The driven lower link of a knee brace. Datum: knee axis; x backward, y up; angles from x.
- Output shaft: 9.95 mm spigot; four M4 screws on a 21 mm circle at 30, 150, 210 and 330°; 3 mm dowels at 90 and 270°.
- Two 8 mm pins on the thigh, at radius 34, stand at 90 and 270° with the knee straight. Flexion from 0 to 120° moves them to -30 and 150°. One meets a rubber buffer (10 long, 11 wide, 5 thick) at each end; the other hits metal 3° later.
- Guard: M3 at radius 22, at 90, 210 and 330°.
- Sleeve: 40 mm wide, centred on x = 13, from y = -93 to -202; M3 at ±16.3 from its centre, y = -100, -152 and -196.
- Cuff: M4 at y = -97.5 and -154.5. Guide pin, 3 mm: y = -141.
- Lead post: M4 at (6.5, -64).
- The pins reach 5.5 mm into the link; the guard lies flat behind it.
- Load: 17 N m, and about 35 at a stop.
- 40 a year, half for each leg.

Left and right legs are mirror images, but a flat plate with only through features can be turned over. So this link is 6 mm plate with no countersinks or blind pockets, and one program makes all 40.

Two arc slots, 8.5 mm wide, let the pins pass. One slot ends in metal 3° past the free range at each end. The other opens at both ends into a pocket 13 mm wide, which leaves the 11 mm buffer 1 mm a side to bulge when squeezed.

The slots nearly cut the hub free. Two webs, 14.7 mm wide at their narrowest, remain between them, and one points down the leg into the neck. There only 13.1 mm is left between the end of the metal-ended slot and the neck's blend. Even if that section carries all 35 N m in bending, it sees 35,000 / (6 x 13.1² / 6) = 204 MPa, less than half the yield strength of 7075-T6. Outside the pockets the 86 mm hub keeps a rim of 2.5 mm.

The neck is about 25 mm wide and slants back to the sleeve's seat. 7075 suits the thin rim and the short threads. Holes are milled first; then slots, pockets and outline, with the plate held by screws.

CAD program (OpenSCAD, mm):

```openscad
// Shank link. Flat, so that it serves the other leg turned over.

$fn = 180;
eps = 0.01;

KNEE_RANGE = [0, 120];
CALF_AT = 126;
SHANK_SET = 13;  // the shank bar runs behind the knee axis
PLATE = 6;
LEAD_IN = 0.3;
CLEAR_M4 = 4.5;
DOWEL = 3;
DOWEL_SEAT = 2.98;
DRIVE_D = 86;
OUTPUT_R = 10.5;
OUTPUT_SCREWS = [30, 150, 210, 330];
OUTPUT_DOWELS = [90, 270];
OUTPUT_PILOT = 10;
NECK_W = 26;
NECK_BLEND = 12;
LINK_CORNER = 4;
STOP_R = 34;
STOP_PIN = 8;
STOP_SLOT = 8.5;
SOFT_PIN_ANGLE = 90;
HARD_PIN_ANGLE = 270;
OVERRUN = 3;  // it squeezes a buffer by 18%, which then bears 35 N m and has taken 1 J; the motor's peak puts in 0.9 J
BUFFER_L = 10;
BUFFER_W = 11;
BUFFER_CORNER = 1;
BULGE = 1;
BUFFER_BY = (STOP_PIN / 2 + BUFFER_L) / STOP_R * 180 / PI;
SLOT_PLAY = (STOP_SLOT - STOP_PIN) / 2 / STOP_R * 180 / PI;
TOUCH_ANGLES = [SOFT_PIN_ANGLE - KNEE_RANGE[1], SOFT_PIN_ANGLE - KNEE_RANGE[0]];
HARD_ANGLES = [HARD_PIN_ANGLE - KNEE_RANGE[1] - OVERRUN + SLOT_PLAY, HARD_PIN_ANGLE - KNEE_RANGE[0] + OVERRUN - SLOT_PLAY];
GUARD_SCREW_R = 22;
GUARD_SCREWS = [90, 210, 330];
LEAD_CLIP_HOLE = [6.5, -64];
GUIDE_PIN_Y = 15;
SLEEVE_W = 40;
BLOCK_L = 66;
SLEEVE_END = 76;
SLEEVE_SCREW_X = 16.3;
BLOCK_SCREW_Y = 26;
END_SCREW_Y = 70;
CUFF_SCREW_Y = 28.5;

function polar(radius, angle) = radius * [cos(angle), sin(angle)];

function arc(centre, radius, from, to) =
    let (n = ceil(abs(to - from) / 360 * $fn))
    [for (i = [0 : n]) centre + polar(radius, from + (to - from) * i / n)];

OUTPUT_HOLES = [for (a = OUTPUT_SCREWS) polar(OUTPUT_R, a)];
OUTPUT_DOWEL_HOLES = [for (a = OUTPUT_DOWELS) polar(OUTPUT_R, a)];
GUARD_HOLES = [for (a = GUARD_SCREWS) polar(GUARD_SCREW_R, a)];
SLEEVE_HOLES = [for (x = [-1, 1], y = [-BLOCK_SCREW_Y, BLOCK_SCREW_Y, END_SCREW_Y]) [x * SLEEVE_SCREW_X, y]];
CUFF_HOLES = [[0, -CUFF_SCREW_Y], [0, CUFF_SCREW_Y]];

function on_shank(points) = [for (p = points) [SHANK_SET - p[0], -CALF_AT - p[1]]];

module holes(points, d) {
    for (p = points)
        translate(p) circle(d = d);
}

// A piece of the pins' track with square ends, from this angle on.
module buffer_outline(start, room = 0) {
    corner = BUFFER_CORNER + room;
    end = start + BUFFER_BY;
    offset(r = corner) offset(delta = -corner)
        polygon(concat(
            arc([0, 0], STOP_R + BUFFER_W / 2 + room, start, end),
            arc([0, 0], STOP_R - BUFFER_W / 2 - room, end, start)
        ));
}

// A round hub, a neck, and the seat of a sleeve.
module shank_outline() {
    start = -BLOCK_L / 2;
    neck = start - 10;
    seat = on_shank([
        [-NECK_W / 2, neck], [-SLEEVE_W / 2, start], [-SLEEVE_W / 2, SLEEVE_END],
        [SLEEVE_W / 2, SLEEVE_END], [SLEEVE_W / 2, start], [NECK_W / 2, neck]
    ]);
    offset(r = LINK_CORNER) offset(delta = -LINK_CORNER)
        offset(r = -NECK_BLEND) offset(delta = NECK_BLEND)
            union() {
                polygon(concat(
                    [[NECK_W / 2 - SHANK_SET, 0]],
                    seat,
                    [[-NECK_W / 2 - SHANK_SET, 0]]
                ));
                circle(d = DRIVE_D);
            }
}

module stop_slot(angles) {
    start = angles[0];
    end = angles[1];
    r = STOP_SLOT / 2;
    polygon(concat(
        arc([0, 0], STOP_R + r, start, end),
        arc(polar(STOP_R, end), r, end, end + 180),
        arc([0, 0], STOP_R - r, end, start),
        arc(polar(STOP_R, start), r, start + 180, start + 360)
    ));
}

// Tapped holes for sleeve and cuff, and the seat of the pin that ends the bar's travel.
module station_holes() {
    holes(on_shank(SLEEVE_HOLES), 3);
    holes(on_shank(CUFF_HOLES), 4);
    holes(on_shank([[0, GUIDE_PIN_Y]]), DOWEL_SEAT);
}

difference() {
    linear_extrude(PLATE, center = true)
        difference() {
            shank_outline();
            station_holes();
            circle(d = OUTPUT_PILOT);
            holes(OUTPUT_HOLES, CLEAR_M4);
            holes(OUTPUT_DOWEL_HOLES, DOWEL);
            holes(GUARD_HOLES, 3);
            holes([LEAD_CLIP_HOLE], 4);
            // cushioned and hard stops
            stop_slot(TOUCH_ANGLES);
            stop_slot(HARD_ANGLES);
            // buffers for flexion and extension
            buffer_outline(TOUCH_ANGLES[0] - BUFFER_BY, BULGE);
            buffer_outline(TOUCH_ANGLES[1], BULGE);
        }
    // lead-in of the pilot bore, on both faces
    for (side = [0, 1])
        mirror([0, 0, side])
            translate([0, 0, PLATE / 2 - LEAD_IN - eps])
                cylinder(h = LEAD_IN + 2 * eps, r1 = OUTPUT_PILOT / 2 - eps, r2 = OUTPUT_PILOT / 2 + LEAD_IN + eps);
}
```
